Please design the cover that closes the underside of a micro servo. Take the centre of the seam with the case above as datum, x toward the motor, sizes in mm.

The case's outline at the seam is 21.4 x 11.6 with R1 corners. It has locating seats, 0.98 across and 1.7 deep, at (-9.3, -4.4) and (9.3, 4.4). Two 1 x 17 screws enter from below at the other two corners; their heads are 1.8 across and 0.7 high and must not stand proud. Their pilot holes run from 9.2 to 13.1 above the seam.

The motor, 6 across at x = 6.35, reaches 4.0 below the seam. A control board, 12.6 x 9.2 and centred at x = -3.2, needs its underside held level with the seam. Three 1.1 wires lie side by side and leave at the -x end, at y = 0; a tug must not reach their solder. Nothing may go lower than 6.8 below the seam. We need 200,000 a year.

The motor sets the depth. With 0.15 mm under it and a 1.05 mm floor, the cover is 5.2 mm deep. It is a tray in moulded ABS, parted at the seam, with half a degree of draft.

The screw heads sit in corner notches 0.8 mm deep. The floor would be too thin there, so pads inside bring it back to 1.05 mm. From that seat a 17 mm screw reaches 12.6 mm above the seam, which gives 3.4 mm of thread without bottoming.

Two 1 mm pegs with tapered tips locate the cover. Their posts are cored from below to keep the section even.

Four ribs on the side walls end at the seam and carry the board's rim. The lead's slot is 3.4 mm wide and 1.1 mm deep, open at the seam so the wires are simply laid in. A rib across it stands 0.25 mm high and squeezes the insulation when the case closes.

The model, in build123d:

```python
"""Bottom cover. Its underside lies on z = 0; the seam, which is the brief's datum, is at z = 5.2."""

import math
from build123d import *

CASE_L, CASE_W, CORNER_R = 21.4, 11.6, 1
WALL = 1.05
DRAFT = 0.5  # degrees
LOWER_SEAM = 5.2
EDGE_R = 0.5
INSIDE_R = 0.3  # inside corners
POST_R = 1.4
POST_X, POST_Y = CASE_L / 2 - POST_R, CASE_W / 2 - POST_R
SCREW_POSTS = [(POST_X, -POST_Y), (-POST_X, POST_Y)]
PEG_POSTS = [(-POST_X, -POST_Y), (POST_X, POST_Y)]
POST_HOLE_D = 1.1  # at its narrow end
PEG_D = 1
PEG_H = 1.5
HEAD_NOTCH_R, HEAD_NOTCH_H = 1, 0.8
RIB_T, RIB_H, RIB_X, POST_RIB_L = 0.9, 0.7, 1.5, 2.1  # ribs that hold the board
LEAD_IN, SEAT_LEAD_IN = 0.15, 0.3  # taper of a peg's tip: off its radius, and along its length
WIRE_D = 1.1
LEAD_SLOT_W, LEAD_GRIP_T, LEAD_GRIP_H = 3.4, 0.5, 0.25  # a rib across the slot squeezes the insulation
UP = (Align.CENTER, Align.CENTER, Align.MIN)
DOWN = (Align.CENTER, Align.CENTER, Align.MAX)


def lean(depth):
    """How far a drafted face leans over a depth."""
    return depth * math.tan(math.radians(DRAFT))


def level(z, x=0):
    return Plane((x, 0, z))


def drafted(outline, depth, edge_r=0):
    """A drafted extrusion; edge_r rounds the edges of its far face."""
    with BuildPart() as feature:
        extrude(outline, depth, taper=DRAFT)
        if edge_r:
            fillet(feature.edges().group_by(Axis.Z)[-1], edge_r)
    return feature.part


def hung(feature, z):
    """The feature, hanging down from the height z."""
    return feature.moved(Location((0, 0, z), (180, 0, 0)))


def case_outline():
    with BuildSketch() as outline:
        RectangleRounded(CASE_L, CASE_W, CORNER_R)
    return outline.sketch


def room(depth, wall=WALL):
    """The inside of a case piece, between its four corner posts, with rounded corners."""
    with BuildPart() as hollow:
        with BuildSketch():
            Rectangle(CASE_L - 2 * wall, CASE_W - 2 * wall)
            with Locations(*SCREW_POSTS, *PEG_POSTS):
                Circle(POST_R, mode=Mode.SUBTRACT)
        extrude(amount=depth, taper=DRAFT)
        fillet(hollow.edges().filter_by_position(Axis.Z, depth / 4, depth + 1), INSIDE_R)
    return hollow.part


def board_ribs(z):
    """Four ribs on the side walls, under the board's rim; those at the lead end lean on the corner posts."""
    with BuildSketch(level(z)) as ribs:
        with GridLocations(0, CASE_W - 2 * WALL, 1, 2):
            with Locations((RIB_X, 0)):
                Rectangle(RIB_T, 2 * RIB_H)
            with Locations((-POST_X, 0)):
                Rectangle(POST_RIB_L, 2 * RIB_H, align=(Align.MIN, Align.CENTER))
    return ribs.sketch


def peg():
    """A straight locating peg with a tapered tip."""
    with BuildPart() as part:
        Cylinder(PEG_D / 2, PEG_H - SEAT_LEAD_IN, align=UP)
        with Locations((0, 0, PEG_H)):
            Cone(PEG_D / 2, PEG_D / 2 - LEAD_IN, SEAT_LEAD_IN, align=DOWN)
    return part.part


def post_hole(depth):
    """A drafted hole in a corner post, widest at its lower end."""
    with BuildPart() as hole:
        Cone(POST_HOLE_D / 2 + lean(depth), POST_HOLE_D / 2, depth, align=UP)
    return hole.part


with BuildPart() as cover:
    add(hung(drafted(case_outline(), LOWER_SEAM, EDGE_R), LOWER_SEAM))
    add(hung(room(LOWER_SEAM - WALL), LOWER_SEAM), mode=Mode.SUBTRACT)
    extrude(board_ribs(WALL), LOWER_SEAM - WALL, taper=DRAFT)
    with BuildSketch(level(WALL)):  # pads over the screw heads
        with Locations(*SCREW_POSTS):
            Circle(HEAD_NOTCH_R + WALL)
        Rectangle(CASE_L - WALL, CASE_W - WALL, mode=Mode.INTERSECT)
    extrude(amount=HEAD_NOTCH_H)
    with BuildSketch():  # notches for the screw heads, open at the corner
        for x, y in SCREW_POSTS:
            with Locations((x + math.copysign(HEAD_NOTCH_R, x), y + math.copysign(HEAD_NOTCH_R, y))):
                RectangleRounded(4 * HEAD_NOTCH_R, 4 * HEAD_NOTCH_R, HEAD_NOTCH_R)
    extrude(amount=HEAD_NOTCH_H, mode=Mode.SUBTRACT)
    with Locations(*SCREW_POSTS):
        add(hung(post_hole(LOWER_SEAM), LOWER_SEAM), mode=Mode.SUBTRACT)
    with Locations(*PEG_POSTS):  # cored from below
        add(post_hole(LOWER_SEAM - WALL), mode=Mode.SUBTRACT)
        with Locations((0, 0, LOWER_SEAM)):
            add(peg())
    with Locations((-CASE_L / 2, 0, LOWER_SEAM)):  # slot that grips the lead
        Box(3 * WALL, LEAD_SLOT_W, WIRE_D, align=DOWN, mode=Mode.SUBTRACT)
    with Locations(((WALL - CASE_L) / 2, 0, LOWER_SEAM - WIRE_D)):
        Box(LEAD_GRIP_T, LEAD_SLOT_W, LEAD_GRIP_H, align=UP)

result = cover.part
```
